Hospitals clamp arm rests and drip poles to side bars with a standard 25 × 10 mm section, and a treatment bed needs a short one under each of its two side rails, 240 a year. From the bar's middle, two 25 mm square spacers with M8 bolts stand behind it at ±62 mm; a clamp 84 mm wide covers the middle of its front and has M6 threads at ±11 and ±33 mm, entered from behind. The side rail stands on that clamp, and a 500 N outward push acts 288 mm above the bar; short accessories that grip only the bar's top and bottom edges must still slide on from either end, and everything is wiped with disinfectant.

The section is given, so flat stock of 25 × 10 mm only needs sawing to length, a 1 mm chamfer all round both ends, drilling and countersinking in a jig, and deburring. Without the chamfer, the sawn ends would keep sharp edges, which can cut the hand that wipes them and catch accessories. It stops 3 mm short of the M8 countersinks and takes only 0.5 mm from each spacer's seat. Stainless 304 keeps its surface where accessory clamps scrape, which a plated bar would not.

At 150 mm long, it leaves 33 mm free on each side of the clamp, 32 mm of it in full section. The spacers there are as tall as the bar, so an accessory that hooks behind it does not fit. The M8 holes are countersunk from the front, so that accessories slide over the heads. The M6 holes are countersunk from the back, where the clamp's screws enter.

The rail's push is the hard case. It twists the bar with 500 × 0.288 = 144 N·m, half to each bolt. In a 25 × 10 mm section, 72 N·m gives about 112 MPa of shear, close to the steel's yield in shear of roughly 120 MPa. The standard section allows no thicker bar, so this joint needs a load test.

The part in build123d (millimetres):

```python
"""Accessory bar, lying on its back: x runs along it from its middle, y up its height from mid-height, and z from its back face to its front."""

from collections import namedtuple
from build123d import *

RAIL_X = 173
ACC_L = 150
ACC_H = 25
ACC_T = 10
ACC_PITCH = 124
THREAD_PITCH = {3: 0.5, 4: 0.7, 5: 0.8, 6: 1, 8: 1.25, 10: 1.5, 16: 2}
CLEARANCE = {3: 3.4, 4: 4.5, 5: 5.5, 6: 6.6, 8: 9, 10: 11, 16: 17.5}
SINK = 2.24
Z = Vector(0, 0, 1)
SIDES = (-1, 1)
LOW, HIGH = (Align.CENTER, Align.CENTER, Align.MIN), (Align.CENTER, Align.CENTER, Align.MAX)
Bore = namedtuple("Bore", "kind at way d depth blind sink", defaults=(False, 0))


def clear(m, start, way, depth, sunk=False):
    """A clearance hole for an M m screw, countersunk for ISO 10642 if sunk."""
    return Bore("clear", Vector(start), way, CLEARANCE[m], depth, False, SINK * m * sunk)


def core_of(bore):
    """The drill under a hole, and how deep its full diameter goes."""
    if bore.kind != "tap":
        return bore.d, bore.depth
    pitch = THREAD_PITCH[bore.d]
    return round(bore.d - pitch + 0.01, 1), bore.depth + 3 * pitch * bore.blind


def drill(bores):
    """Cuts a piece's holes, with their countersinks and drill points, from the part being built."""
    for bore in bores:
        core, depth = core_of(bore)
        with Locations(Plane(bore.at, z_dir=-bore.way)):
            Cylinder(bore.d / 2, bore.depth, align=HIGH, mode=Mode.SUBTRACT)
            if bore.sink:
                Cone(bore.d / 2, bore.sink / 2, (bore.sink - bore.d) / 2, align=HIGH, mode=Mode.SUBTRACT)
            if bore.blind:
                Cylinder(core / 2, depth, align=HIGH, mode=Mode.SUBTRACT)
                with Locations((0, 0, -depth)):
                    Cone(0, core / 2, 0.3 * core, align=HIGH, mode=Mode.SUBTRACT)


ACC_XS = [RAIL_X + s * ACC_PITCH / 2 for s in SIDES]
CLAMP_SCREW_XS = (-33, -11, 11, 33)
ACCESSORY_BAR = [*(clear(8, (x - RAIL_X, 0, ACC_T), -Z, ACC_T, True) for x in ACC_XS), *(clear(6, (x, 0, 0), Z, ACC_T, True) for x in CLAMP_SCREW_XS)]

with BuildPart() as bar:
    Box(ACC_L, ACC_H, ACC_T, align=LOW)
    chamfer(bar.faces().filter_by(Axis.X).edges(), 1)  # the sawn ends, for wiping hands and for accessories that slide on
    drill(ACCESSORY_BAR)

result = bar.part
```
